- Stiffens the flat top of a drum-shaped satellite; nine stand radially, 40° apart.
- Datum: r from the drum's axis, depth down from the top sheet's underside.
- The 3 mm top sheet has holes for 3 mm flush rivets at r = 110, 300 and 485 mm on one radial line.
- A flat tie ring lies under the ribs, its upper face at depth 30 mm. It takes a 3 mm rivet at r = 70 mm on the same line.
- Corner posts begin at r = 512 mm. An antenna nut and its spanner need the space inside r = 40 mm.
- At 10 g each rib carries a 1.2 kg share of the top, 120 N, which bends it by up to 21 N m near the centre.
- Yearly need: 27.

Both neighbours are flat and 30 mm apart, so the rib needs two flat flanges at that distance. A channel of 1.5 mm 5052-H32 gives them with one laser cut and two bends, and its open side leaves room to set the rivets.

It is 30 mm high and 20 mm wide, and runs from r = 58 to 505 mm, which leaves 7 mm to the posts. The rivets stand 12 mm from the web's outer face, clear of the bend.

With one rivet hole taken off, the section modulus is about 830 mm³. So 21 N m gives 25 MPa, far below the sheet's yield of about 190 MPa. Three 3.1 mm holes go in the upper flange and one in the lower.

CAD program (FreeCAD, mm):

```python
"""Top rib."""

import math
import FreeCAD as App
import Part
from FreeCAD import Vector

RIVET_PLAY = 0.1
TOP_RIB_R = (58, 505)
TOP_RIB_W = 20
TOP_RIB_H = 30
TOP_RIB_T = 1.5
TOP_RIVETS = (110, 300, 485)
HUB_RIVET = 70
RIB_LINE = 12


def channel(x, w, h, t):
    """The section of a channel at x, with its web on z = 0 and bends of inner radius t."""
    edge, side = w / 2 - 2 * t, w / 2

    def line(a, b):
        return Part.LineSegment(Vector(x, *a), Vector(x, *b)).toShape()

    def bend(sign, radius):
        d = radius * math.sqrt(0.5)
        return Part.Arc(
            Vector(x, sign * edge, 2 * t - radius),
            Vector(x, sign * (edge + d), 2 * t - d),
            Vector(x, sign * (edge + radius), 2 * t),
        ).toShape()

    return Part.Face(Part.Wire([
        line((-edge, 0), (edge, 0)),
        bend(1, 2 * t),
        line((side, 2 * t), (side, h)),
        line((side, h), (side - t, h)),
        line((side - t, h), (side - t, 2 * t)),
        bend(1, t),
        line((edge, t), (-edge, t)),
        bend(-1, t),
        line((t - side, 2 * t), (t - side, h)),
        line((t - side, h), (-side, h)),
        line((-side, h), (-side, 2 * t)),
        bend(-1, 2 * t),
    ]))


def holes(places, d, depth, direction):
    """Holes that run from their places along the direction, to a depth."""
    return [Part.makeCylinder(d / 2, depth, place, direction) for place in places]


def make_top_rib():
    """A channel: x is the radius, y points up from mid-height (depth 15), the web lies on z = 0."""
    inner, outer = TOP_RIB_R
    rib = channel(inner, TOP_RIB_H, TOP_RIB_W, TOP_RIB_T).extrude(Vector(outer - inner, 0, 0))
    rivets = holes([Vector(r, TOP_RIB_H / 2, RIB_LINE) for r in TOP_RIVETS], 3 + RIVET_PLAY, 2, Vector(0, -1, 0))
    rivets += holes([Vector(HUB_RIVET, -TOP_RIB_H / 2, RIB_LINE)], 3 + RIVET_PLAY, 2, Vector(0, 1, 0))
    return rib.cut(rivets)


result = make_top_rib()
Part.show(result)
```
